- A light-following robot steers by two light cells. This part stands between them, so that a lamp well to one side lights mainly the near cell.
- Datum: wheel axis on the robot's centre line, x forward, y left, z from the floor.
- Cells, 5 across: right at (136, -45), left at (135, 37), both at z = 24.5.
- Beyond 60 degrees off the nose, most of the far cell must be hidden from a lamp at cell height. Within 40 degrees it must reach both.
- Held between two decks, faces at z = 23.75 and 46.25, which end at x = 97. A block with a flat face at y = 1.5, from x = 85 to 97, is there to glue to.
- Nothing may reach past x = 185.
- Hands and table legs will knock it. Dry rooms.
- 1,000 a year, at next to no cost.

The part only has to stop light, weigh little and be cheap to replace after a knock. Single-wall corrugated card, 3 mm thick, does that, and a die cuts the rectangle in one stroke.

The length follows from the angles. The root starts at x = 85 and the card is 81 long, so the tip is at 166. From the right cell the tip then lies atan(43.5 / 30) = 55 degrees off the nose, and from the left cell atan(35.5 / 31) = 49 degrees. Both fall between the 40 and 60 asked for.

The height is 22.5, the gap between the decks, so its lower edge is glued too. It lies 0.8 below the cells' middle, so a level lamp still lights the far cell's lowest 30%. Only 12 of the 81 is held, which a card this light allows.

The flutes stand upright at 6.3 pitch, and the faces dip 0.15 between their crests.

The part in FreeCAD (millimetres):

```python
"""Shade, drawn lying flat: x runs forward, y is up on the robot and z points to its right.
The origin is at (125.5, 1.5, 35) from the brief's datum; the face z = 0 is glued to the block."""

import math

import FreeCAD as App
import Part
from FreeCAD import Vector

BOX_H = 22.5
SHADE_L = 81
SHADE_T = 3
FLUTES, FLUTE_PITCH, FLUTE_R, FLUTE_DIP = 13, 6.3, 16, 0.15  # B flute: the liners dip between its crests

half_w = math.sqrt(FLUTE_R**2 - (FLUTE_R - FLUTE_DIP) ** 2)  # half the width of a dip at the surface
y = -BOX_H / 2

# Profile in the XZ plane: along the bottom, up the end, back along the top and down
edges = []
for z, side in ((0, 1), (SHADE_T, -1)):
    last = Vector(-side * SHADE_L / 2, y, z)
    for i in range(FLUTES):
        x = side * (i - (FLUTES - 1) / 2) * FLUTE_PITCH
        start = Vector(x - side * half_w, y, z)
        middle = Vector(x, y, z + side * FLUTE_DIP)
        end = Vector(x + side * half_w, y, z)
        edges.append(Part.LineSegment(last, start).toShape())
        edges.append(Part.Arc(start, middle, end).toShape())
        last = end
    corner = Vector(side * SHADE_L / 2, y, z)
    edges.append(Part.LineSegment(last, corner).toShape())
    edges.append(Part.LineSegment(corner, Vector(corner.x, y, SHADE_T - z)).toShape())

result = Part.Face(Part.Wire(edges)).extrude(Vector(0, BOX_H, 0))
Part.show(result)
```
